The wearing end of an air hammer that roughens concrete. Seven hammers work side by side and sweep across the wall.

- Neighbouring hammers follow at 30 mm steps in height; no strip may be left between them. The nearest hammer's axis is 60 mm away.
- It sits on the piston's spigot, 17.8 mm in diameter and 26 mm long up to a shoulder. The blow must pass through the spigot's end, not the shoulder.
- The spigot has a 6.5 mm cross hole, 11 mm from its end, for a 6 mm spring pin.
- Cutting is done by bought carbide points, 7 mm in diameter and 12 mm long.
- About 1 J a blow, 2,200 a minute.
- 700 a year plus spares; changed on site.

The body takes every blow and holds brazed carbide, so I choose 42CrMo4, turned from bar and then drilled.

At 32 mm diameter, the bits' faces overlap by 2 mm in height. The points reach only 14 mm from the axis. The round piston is free to turn in its cylinder and the bit turns with it, so with the outer points at 45° they reach only 10.5 × 0.707 + 3.5 = 10.9 mm in height. The last 2 mm between strips, and up to 8 mm when two neighbours stand so, must break away with the rest; to be tested.

The socket is 18 mm wide and 24 mm deep. That is 2 mm less than the spigot, so the socket's floor takes the blow and the shoulder never touches. The 6 mm cross hole, 13 mm from the rear, meets the spigot's looser hole. The pin only keeps the bit on, and a punch drives it out.

Five seats, one central and four at 10.5 mm radius, are 7.1 mm wide for the braze and 7 mm deep, so the points stand out 5 mm. Under them 7 mm of steel remains above the socket. The rear tapers to 27 mm.

The part in CadQuery (millimetres):

```python
"""Bit."""

import cadquery as cq

SPIGOT_D = 18
BIT_D, BIT_L, BIT_SOCKET, BIT_PIN, BIT_PIN_AT, BIT_NECK, BIT_TAPER = 32, 38, 24, 6, 13, 27, 8
POINT_HOLE = 7.1
POINT_DEEP = 7
POINTS = [(0, 0), (10.5, 0), (0, 10.5), (-10.5, 0), (0, -10.5)]


def turned(points):
    """A solid of revolution about z from its half section (radius, z)."""
    return cq.Workplane("XZ").polyline(points).close().revolve(360, (0, 0), (0, 1))


r, socket = BIT_D / 2, SPIGOT_D / 2
pin = cq.Workplane("YZ", origin=(0, 0, BIT_PIN_AT)).circle(BIT_PIN / 2).extrude(BIT_D, both=True)
bit = (
    turned([(socket + 0.5, 0), (BIT_NECK / 2, 0), (r, BIT_TAPER), (r, BIT_L - 0.5), (r - 0.5, BIT_L), (0, BIT_L), (0, BIT_SOCKET), (socket, BIT_SOCKET), (socket, 0.5)])
    .cut(pin)
    .faces(">Z")
    .workplane(origin=(0, 0, BIT_L))
    .pushPoints(POINTS)
    .hole(POINT_HOLE, POINT_DEEP)
)

result = bit
```
